This lid closes one cylinder of an air motor and leads air at 6.9 bar from a hole in the housing to the piston. Take the cylinder's axis on the seat as origin, with +y to the rear. The flat seat is 43.6 mm wide and runs from y = -26 to +21. A 4.5 mm air hole opens at y = -20, and tapped M4 holes lie at x = ±17.5, y = -14 and +16.

The liner's collar, 32.35 mm across, stands 2.9 mm above the seat; the liner's 34 mm head, just below the seat, must be trapped. At the top of its stroke the piston's crown rises to 4 mm, and a 10 mm boss on it to 5.5 mm. The lid may stand 12 mm high. Depot fitters take it off with a hex key, and 1,800 are needed a year.

Milling from 6061-T6 flat bar suits a flat lid with all its detail on two faces. The underside has a 32.5 mm recess that centres on the collar. At 4.5 mm deep it clears the crown by 0.5 mm, and a 12 mm pocket 6 mm deep does the same for the boss. A 6 mm slot joins that pocket to the air hole, passing over the liner's rim.

The lid is 8 mm thick, which leaves 2 mm at the pocket. Even if the whole recess had a 2 mm roof, 6.9 bar would stress it to less than 60 MPa.

One O-ring has to surround both bore and air hole, so its groove is pear-shaped: 1.9 mm wide and 1.15 mm deep for a 1.5 mm cord. Air lifts the lid with about 770 N, or 190 N a screw. The screw pattern is centred 1 mm behind the bore, so a reversed lid misses its holes by 2 mm.

The model, in CadQuery:

```python
"""Cap."""

from math import asin, cos, sin
import cadquery as cq

BREAK = 0.3
CHAMFER = 0.5
DRUM_L = 47
SCREWS_Z = -27
CYLINDER_Z = -26  # off the middle of the cap's screws, so that a cap fits only one way round
COLLAR_D = 32.5
CAP_W, CAP_T, CAP_CORNER_R = 44.5, 8, 1.5
CAP_MID_Y = CYLINDER_Z + DRUM_L / 2
SCREW_PITCH_X, SCREW_PITCH_Y = 35, 30
CLEAR_D, COUNTERBORE_D, COUNTERBORE_L = 4.5, 7.5, 4.2
DOME_DEPTH, BOSS_ROOM_D = 4.5, 12  # room for the liner's collar and the piston's crown
SLOT_W, SLOT_DEPTH, SLOT_Y = 6, 6, -18.5
GLAND_R, GLAND_TIP_R, GLAND_W, GLAND_DEPTH = 18.4, 4.7, 1.9, 1.15  # pear-shaped O-ring groove, with 1.3 of seat outside it


def gland_line():
    """The centre line of the cap's O-ring: its four tangent points, anticlockwise from the right of the feed hole."""
    lean = asin((GLAND_R - GLAND_TIP_R) / -SLOT_Y)
    tip, bore = (GLAND_TIP_R * cos(lean), SLOT_Y - GLAND_TIP_R * sin(lean)), (GLAND_R * cos(lean), -GLAND_R * sin(lean))
    return [tip, bore, (-bore[0], bore[1]), (-tip[0], tip[1])]


def gland_path():
    a, b, c, d = gland_line()
    return (
        cq.Workplane("XY")
        .moveTo(*a)
        .lineTo(*b)
        .threePointArc((0, GLAND_R), c)
        .lineTo(*d)
        .threePointArc((0, SLOT_Y - GLAND_TIP_R), a)
        .close()
    )


SCREW_SPOTS = [(i * SCREW_PITCH_X / 2, CYLINDER_Z - SCREWS_Z + j * SCREW_PITCH_Y / 2) for i, j in ((1, 1), (-1, 1), (-1, -1), (1, -1))]

cap = (
    cq.Workplane("XY", origin=(0, CAP_MID_Y, 0))
    .box(CAP_W, DRUM_L, CAP_T, centered=(True, True, False))
    .edges("|Z").fillet(CAP_CORNER_R)
    .faces(">Z").edges().chamfer(CHAMFER)
    .faces("<Z").edges().chamfer(BREAK)
    .faces(">Z").workplane(origin=(0, 0, 0))
    .pushPoints(SCREW_SPOTS)
    .cboreHole(CLEAR_D, COUNTERBORE_D, COUNTERBORE_L)
)

# Recess that fits over the liner's collar
recess = (
    cq.Workplane("XZ")
    .polyline([
        (0, 0),
        (COLLAR_D / 2 + BREAK, 0),
        (COLLAR_D / 2, BREAK),
        (COLLAR_D / 2, DOME_DEPTH),
        (0, DOME_DEPTH),
    ])
    .close()
    .revolve(360, (0, 0, 0), (0, 1, 0))
)

# Air slot from the feed hole over the liner's rim, to the room for the piston's boss
air_slot = (
    cq.Workplane("XY")
    .center(0, SLOT_Y / 2)
    .slot2D(-SLOT_Y + SLOT_W, SLOT_W, 90)
    .extrude(SLOT_DEPTH)
)
boss_room = cq.Workplane("XY").circle(BOSS_ROOM_D / 2).extrude(SLOT_DEPTH)

# O-ring groove round bore and slot
gland = (
    gland_path().offset2D(GLAND_W / 2).extrude(GLAND_DEPTH)
    .cut(gland_path().offset2D(-GLAND_W / 2).extrude(GLAND_DEPTH))
)

result = cap.cut(recess).cut(air_slot.union(boss_room)).cut(gland)
```
